This cover closes the gear room of a mini servo, carries the upper ends of its shafts and hangs the whole servo in its mount. From the seam with the 15.2 x 35.2 mm deck below, a 6 x 10 x 2.5 mm ball bearing starts 7.85 mm up, 8.75 mm from the middle of the length, and two 2.22 mm bushes, 1.4 mm long, show their faces 7.55 mm up at −0.05 and −7.1 mm; centres must hold within 0.03 mm against the deck, which has 0.8 mm high ridges at both ends, 33.46 x 13.56 mm over their outsides. The bearing's 6 mm shaft comes out through the top, and a 9.8 x 13.5 mm label, 0.2 mm thick, lies flush 10.7 mm up with its middle at −5.6 mm. The bearing takes 59 N and a bush 42 N, the largest gear is 12.8 mm across on the bearing's axis, four 1.6 mm screws reach 3.6 mm up from the seam on 11.2 x 31.2 mm, and the mount's rail, 2.1 mm above the seam, has four screws on 42 x 7.5 mm in rubber bushes with 4.1 mm necks; 30,000 a year.

Tabs, bearing housing and roof come in one shot if the cover is moulded, and glass-filled nylon 6 is stiff enough for the bearing loads. A mould good to 0.1 mm can't hold 0.03, so the three seats, the seam and a 0.15 mm deep rebate for the deck's ridges are milled afterwards. The rebate leaves 0.02 mm a side.

The gear room is 13.3 mm wide, which clears the largest wheel by at least 0.2 mm. Its corners are cut off to leave flesh for the screws, which form their own thread in 1.35 mm holes.

The bearing is pressed into a 9.98 mm seat, with a relief over its inner ring. The bush bosses are 4.8 mm across and tied by a rib to each other and by a web to the bearing's housing, so the three seats move together.

The tabs are 2.1 mm thick. Their eyes open outward through 2.4 mm throats, so the rubber bushes slip in from the end.

The part in CadQuery (millimetres):

```python
"""Gear cover, where it sits in the servo: z = 0 is the servo's base, so the seam with the deck is at z = 18.3.
y = 0 is the middle of the length, and the bearing lies toward +Y."""

from math import cos, radians, sqrt, tan
import cadquery as cq

WIDTH, LENGTH, CORNER_R = 15.2, 35.2, 0.8
COVER_Z = 18.3
WALL = 1.0
DRAFT, CORE_DRAFT, INNER_R = 1.0, 0.5, 0.3
ROOM_L = LENGTH - 2 * WALL
REBATE = 0.15
REBATE_H = 1.0
SCREW_GRID = (11.2, 31.2)
SCREW_HOLE_D = 1.8
SCREW_PILOT_D = 1.35
CASE_SCREW_L = 21
SCREW_TIP_ROOM = 0.6
TAB_Z, TAB_T, TAB_LENGTH = 20.4, 2.1, 48.8
MOUNT_GRID, MOUNT_D, MOUNT_THROAT, THROAT_R = (7.5, 42), 4.1, 2.4, 0.3
SHOULDER_Z, RIDGE_Z, TAIL_Z, HUMP_Z, BOSS_Z = 23.7, 28.1, 22.8, 29.0, 29.5
HUMP_W, HUMP_FRONT, HUMP_REAR, HUMP_R = 12, -13.6, 3.4, 1.8
FRONT_LEAN, SIDE_LEAN = 26, 12
OUTPUT_Y, TURRET_D, BOSS_D, SHAFT_HOLE_D = 8.75, 13.8, 11.6, 6.3
CROWN_R, EDGE_R, BLEND_R, NECK_R = 0.6, 0.2, 0.4, 0.8
LABEL_W, LABEL_L, LABEL_R, LABEL_T, LABEL_Y, LABEL_PLAY = 9.8, 13.5, 1.2, 0.2, -5.6, 0.1
GEAR_ROOM_W, GEAR_ROOM_CORNER, GEAR_ROOM_R = 13.3, 4.5, 1.5
CEILING_Z, HUMP_CEILING_Z, HUMP_ROOM_REAR = 26.0, 27.7, 2.5
TURRET_ROOM_D, BUSH_BOSS_D, RIB_T = 13.0, 4.8, 0.8
FIRST_MODULE, MOTOR_PINION_TEETH, FIRST_WHEEL_TEETH = 0.3, 8, 39
THIRD_MODULE, THIRD_PINION_TEETH, OUTPUT_WHEEL_TEETH = 0.4, 13, 31
MIDDLE_Y = OUTPUT_Y - THIRD_MODULE * (THIRD_PINION_TEETH + OUTPUT_WHEEL_TEETH) / 2
MOTOR_Y = MIDDLE_Y - FIRST_MODULE * (MOTOR_PINION_TEETH + FIRST_WHEEL_TEETH) / 2
GEAR_FLOAT = 0.2
NOSE_H = 0.1
LEAD_IN = 0.1
PRESS = 0.02  # the bearing's seat is so much smaller than the bearing
FIRST_Z = 18.4
FIRST_WHEEL_B = 0.7
FIRST_PINION_B = 1.9
THIRD_WHEEL_B = 1.5
THIRD_PINION_B = 2.95
THIRD_Z, THIRD_L = FIRST_Z + NOSE_H + FIRST_WHEEL_B + FIRST_PINION_B, THIRD_PINION_B + THIRD_WHEEL_B + NOSE_H
BUSH_SEAT_D, BUSH_L = 2.2, 1.4  # each bush is pressed to its seat's floor, and stands proud as a thrust face
COVER_BUSH_Z = THIRD_Z + THIRD_L + GEAR_FLOAT
UPPER_BEARING_D, UPPER_BEARING_B, UPPER_BEARING_Z = 10, 2.5, 26.15  # MR106
UPPER_SEAT_FLOOR = UPPER_BEARING_Z + UPPER_BEARING_B
UPPER_RELIEF_D = 8.6
UPPER_RELIEF_H = 0.15
RELIEF_H = 0.9


def slope(angle):
    return tan(radians(angle))


def level(z, y=0.0):
    return cq.Workplane("XY", origin=(0, y, z))


def seat_bore(y, diameter, floor):
    """A flat-bottomed seat with its lead-in."""
    lead_in = cq.Solid.makeCone(diameter / 2 + LEAD_IN, diameter / 2, 2 * LEAD_IN, cq.Vector(0, y, CEILING_Z))
    return level(CEILING_Z, y).circle(diameter / 2).extrude(floor - CEILING_Z).union(lead_in)


def rounded_rect(width, length, radius):
    return cq.Sketch().rect(width, length).vertices().fillet(radius)


def footprint(z):
    return level(z).placeSketch(rounded_rect(WIDTH, LENGTH, CORNER_R))


def gear_room(margin=0.0):
    """The room round the gears: its corners are cut off for the case screws."""
    return (
        cq.Sketch()
        .rect(GEAR_ROOM_W + 2 * margin, ROOM_L + 2 * margin)
        .vertices()
        .chamfer(GEAR_ROOM_CORNER + margin * (2 - sqrt(2)))
        .reset()
        .vertices()
        .fillet(GEAR_ROOM_R + margin)
        .reset()
    )


def hump_section(z, inset=0.0):
    drop = HUMP_Z - z
    front = HUMP_FRONT - drop * slope(FRONT_LEAN) + inset / cos(radians(FRONT_LEAN))
    rear = HUMP_ROOM_REAR + drop * slope(DRAFT) if inset else HUMP_REAR + drop * slope(SIDE_LEAN)
    section = rounded_rect(HUMP_W + 2 * (drop * slope(SIDE_LEAN) - inset), rear - front, HUMP_R - inset)
    return section.moved(cq.Location(cq.Vector(0, (front + rear) / 2, z)))


def roof(drop=0.0):
    """The cover's side view: a long slope toward -Y, and a steep one toward +Y."""
    side = (
        cq.Sketch()
        .polygon([
            (-LENGTH / 2, COVER_Z),
            (LENGTH / 2, COVER_Z),
            (LENGTH / 2, TAIL_Z - drop * 1.2),
            (OUTPUT_Y, RIDGE_Z - drop),
            (-LENGTH / 2, SHOULDER_Z - drop),
            (-LENGTH / 2, COVER_Z),
        ])
        .vertices(">Y")
        .fillet(CROWN_R)
    )
    return cq.Workplane("YZ", origin=(-WIDTH, 0, 0)).placeSketch(side).extrude(2 * WIDTH)


def reach(shape):
    """How far a shape extends to either side of the middle."""
    box = shape.BoundingBox()
    return max(-box.xmin, box.xmax)


def cover_skin():
    """The gear cover's outside, solid."""
    # hump and turret flow into each other at a neck, and are blended into the roof
    turret = cq.Workplane(
        obj=cq.Solid.makeCone(
            TURRET_D / 2 + (HUMP_Z - TAIL_Z) * slope(SIDE_LEAN),
            TURRET_D / 2,
            HUMP_Z - TAIL_Z,
            cq.Vector(0, OUTPUT_Y, TAIL_Z),
        )
    ).rotate((0, OUTPUT_Y, 0), (0, OUTPUT_Y, 1), -90)
    hump = (
        cq.Workplane()
        .placeSketch(hump_section(TAIL_Z), hump_section(HUMP_Z))
        .loft(ruled=True)
        .union(turret)
    )
    hump = (
        hump.edges()
        .filter(lambda e: TAIL_Z + 1 < e.Center().z < HUMP_Z - 1 and e.Center().y > HUMP_REAR)
        .fillet(NECK_R)
    )
    hump = hump.faces(">Z").edges().fillet(CROWN_R)

    skin = roof().union(hump)
    skin = (
        skin.faces()
        .filter(lambda f: reach(f) > WIDTH - 1)
        .edges()
        .filter(lambda e: reach(e) < WIDTH - 1)
        .fillet(BLEND_R)
    )
    skin = skin.intersect(footprint(TAB_Z).extrude(BOSS_Z - TAB_Z, taper=DRAFT))
    skin = (
        skin.faces("%PLANE")
        .filter(lambda f: 0.8 < f.normalAt().z < 0.99)
        .edges()
        .filter(lambda e: abs(e.Center().x) > WIDTH / 2 - 0.2 or abs(e.Center().y) > LENGTH / 2 - 0.3)
        .fillet(EDGE_R)
    )
    skin = skin.union(level(HUMP_Z, OUTPUT_Y).circle(BOSS_D / 2).extrude(BOSS_Z - HUMP_Z))
    skin = skin.faces(">Z").edges().fillet(EDGE_R)

    # both tabs, each with two open eyes
    tabs = level(TAB_Z).placeSketch(rounded_rect(WIDTH, TAB_LENGTH, CORNER_R)).extrude(TAB_T, taper=DRAFT)
    throats = (
        level(TAB_Z)
        .rarray(MOUNT_GRID[0], TAB_LENGTH, 2, 2)
        .rect(MOUNT_THROAT, TAB_LENGTH - MOUNT_GRID[1])
        .extrude(TAB_T)
    )
    ends = (
        level(TAB_Z)
        .pushPoints([(0, -TAB_LENGTH / 2 - WALL), (0, TAB_LENGTH / 2 + WALL)])
        .rect(WIDTH, 2 * WALL)
        .extrude(TAB_T)
    )
    eyes = (
        level(TAB_Z)
        .rarray(*MOUNT_GRID, 2, 2)
        .circle(MOUNT_D / 2)
        .extrude(TAB_T)
        .union(throats)
        .union(ends)
    )
    eyes = (
        eyes.edges("|Z")
        .filter(
            lambda e: abs(abs(abs(e.Center().x) - MOUNT_GRID[0] / 2) - MOUNT_THROAT / 2) < 0.01
            and abs(e.Center().y) < TAB_LENGTH / 2 + 0.01
        )
        .fillet(THROAT_R)
    )
    label = (
        level(HUMP_Z - LABEL_T, LABEL_Y)
        .placeSketch(rounded_rect(LABEL_W + 2 * LABEL_PLAY, LABEL_L + 2 * LABEL_PLAY, LABEL_R + LABEL_PLAY))
        .extrude(LABEL_T)
    )
    return (
        skin.union(tabs)
        .cut(eyes)
        .union(footprint(COVER_Z).extrude(TAB_Z - COVER_Z))
        .cut(label)
    )


def cover_hollow():
    """All that is hollow in the gear cover: what the core forms, and the seats and rebate as milled."""
    hump_room = (
        cq.Workplane()
        .placeSketch(hump_section(SHOULDER_Z - 2 * WALL, WALL), hump_section(HUMP_CEILING_Z, WALL))
        .loft(ruled=True)
        .faces(">Z")
        .edges()
        .fillet(INNER_R)
    )
    drafted = level(COVER_Z).placeSketch(gear_room()).extrude(HUMP_Z - COVER_Z, taper=CORE_DRAFT)
    turret_room = cq.Solid.makeCone(
        TURRET_ROOM_D / 2 + (CEILING_Z - TAB_Z) * slope(SIDE_LEAN / 2),
        TURRET_ROOM_D / 2,
        CEILING_Z - TAB_Z,
        cq.Vector(0, OUTPUT_Y, TAB_Z),
    )
    above_ceiling = level(CEILING_Z).rect(3 * WIDTH, 2 * LENGTH).extrude(BOSS_Z - CEILING_Z)
    hollow = (
        roof(WALL)
        .union(turret_room)
        .cut(above_ceiling)
        .union(hump_room)
        .intersect(drafted)
    )

    # bosses for the two pin bushes, tied to each other and to the bearing's housing
    bosses = (
        cq.Sketch()
        .push([(0, MOTOR_Y), (0, MIDDLE_Y)])
        .circle(BUSH_BOSS_D / 2)
        .reset()
        .push([(0, (MOTOR_Y + MIDDLE_Y) / 2)])
        .rect(RIB_T, MIDDLE_Y - MOTOR_Y)
        .reset()
        .push([(0, MIDDLE_Y + BUSH_BOSS_D / 2)])
        .rect(BUSH_BOSS_D, BUSH_BOSS_D)
        .reset()
        .clean()
    )
    hollow = hollow.cut(level(CEILING_Z).placeSketch(bosses).extrude(HUMP_Z - CEILING_Z))
    for y in (MIDDLE_Y, MOTOR_Y):
        hollow = hollow.union(seat_bore(y, BUSH_SEAT_D, COVER_BUSH_Z + BUSH_L))
    hollow = hollow.union(seat_bore(OUTPUT_Y, UPPER_BEARING_D - PRESS, UPPER_SEAT_FLOOR))

    # a relief over the upper bearing's inner ring, and the shaft's hole
    seat_floor = level(UPPER_SEAT_FLOOR, OUTPUT_Y)
    hollow = hollow.union(seat_floor.circle(UPPER_RELIEF_D / 2).extrude(UPPER_RELIEF_H))
    hollow = hollow.union(seat_floor.circle(SHAFT_HOLE_D / 2).extrude(BOSS_Z - UPPER_SEAT_FLOOR))
    hollow = hollow.union(level(COVER_Z).placeSketch(gear_room(REBATE)).extrude(REBATE_H))

    pilots = (
        level(COVER_Z)
        .rarray(*SCREW_GRID, 2, 2)
        .circle(SCREW_PILOT_D / 2)
        .extrude(RELIEF_H + CASE_SCREW_L + SCREW_TIP_ROOM - COVER_Z)
    )
    lead_in = cq.Solid.makeCone(SCREW_HOLE_D / 2, SCREW_PILOT_D / 2, 3 * LEAD_IN)
    lead_ins = level(COVER_Z).rarray(*SCREW_GRID, 2, 2).eachpoint(lambda loc: lead_in.moved(loc), True)
    return hollow.union(pilots).union(lead_ins)


result = cover_skin().cut(cover_hollow())
```
